The cap closes the lower end of an air gripper's aluminium cylinder and holds 0.7 MPa in service, 1.0 MPa at most, from -10 to 60 °C. Going up from the base, the opening is 26.05 mm wide to 5 mm, narrows by a cone at 30 degrees to the axis, and is 25.5 mm wide above it; a retaining ring with a bore of about 23 mm lies from 3.0 to 4.2 mm, a 0.5 mm air hole at 10 mm must stay open, and the piston comes down to 11 mm. A 22.5 x 1.5 O-ring seals it and must pass the ring's groove unharmed; the yearly need is 1,500.

Nothing slides on the cap and the load is modest: 1.0 MPa on 25.5 mm is 511 N. As a 4.6 mm plate resting on the ring it sees about 8 MPa in bending, which acetal bears. It is turned from rod in one chucking, so the seal groove has no seam.

The 25.9 mm flange rests on the ring and, with 0.2 mm of play, under the cone. The plug is 25.35 mm; at 60 °C it grows about 0.09 mm more than the aluminium, out of 0.15 mm of clearance.

A 23 mm groove leaves the O-ring 26 mm across, so it slips past the ring's groove and only the cone squeezes it, to 17 per cent. The top ends at 8.8 mm, below the air hole.

CAD program (CadQuery, mm):

```python
"""Cap. Its outer face is at z = 0, which lies 4.2 mm above the base; z points up into the cylinder."""

from math import radians, tan
import cadquery as cq

LEAD = 0.3
RECESS_D, RECESS_DEPTH = 26, 3  # locating recess 26 H9
RECESS_BORED = RECESS_D + 0.05  # the anodising closes it to the middle of H9
BASE_RING_T = 1.2
SEAT_Z, SEAT_ANGLE = 5, 30  # the opening's cone, from the base and to the axis; it seats the cap and leads its seal in
SEAT_SLOPE = tan(radians(SEAT_ANGLE))
CAP_SEAL_GROOVE = (23, 1.6, 2)
CAP_FLANGE_D, CAP_D, CAP_H = 25.9, 25.35, 4.6
CAP_PLAY = 0.2  # between cone seat and ring; the air holds the cap on the ring
CAP_Z = RECESS_DEPTH + BASE_RING_T
CAP_FLANGE_H = SEAT_Z - CAP_Z + (RECESS_BORED - CAP_FLANGE_D) / 2 / SEAT_SLOPE - CAP_PLAY


def half_section(*points):
    """The outline (radius, z) of a round piece, to be revolved about Z."""
    return cq.Workplane("XZ").polyline(points).close()


def groove_section(groove, mouth_d):
    """The section of a ring groove from its floor out (or in) to mouth_d."""
    d, start, width = groove
    return half_section((d / 2, start), (mouth_d / 2, start), (mouth_d / 2, start + width), (d / 2, start + width))


def cap_outline():
    """The cap's rim, (radius, z) from its outer face in."""
    flange, plug = CAP_FLANGE_D / 2, CAP_D / 2
    return [(flange, 0), (flange, CAP_FLANGE_H), (plug, CAP_FLANGE_H + (flange - plug) / SEAT_SLOPE), (plug, CAP_H - LEAD), (plug - LEAD, CAP_H)]


cap = half_section((0, 0), *cap_outline(), (0, CAP_H)).revolve(360, (0, 0), (0, 1))
cap = cap.cut(groove_section(CAP_SEAL_GROOVE, RECESS_D).revolve(360, (0, 0), (0, 1)))

result = cap
```
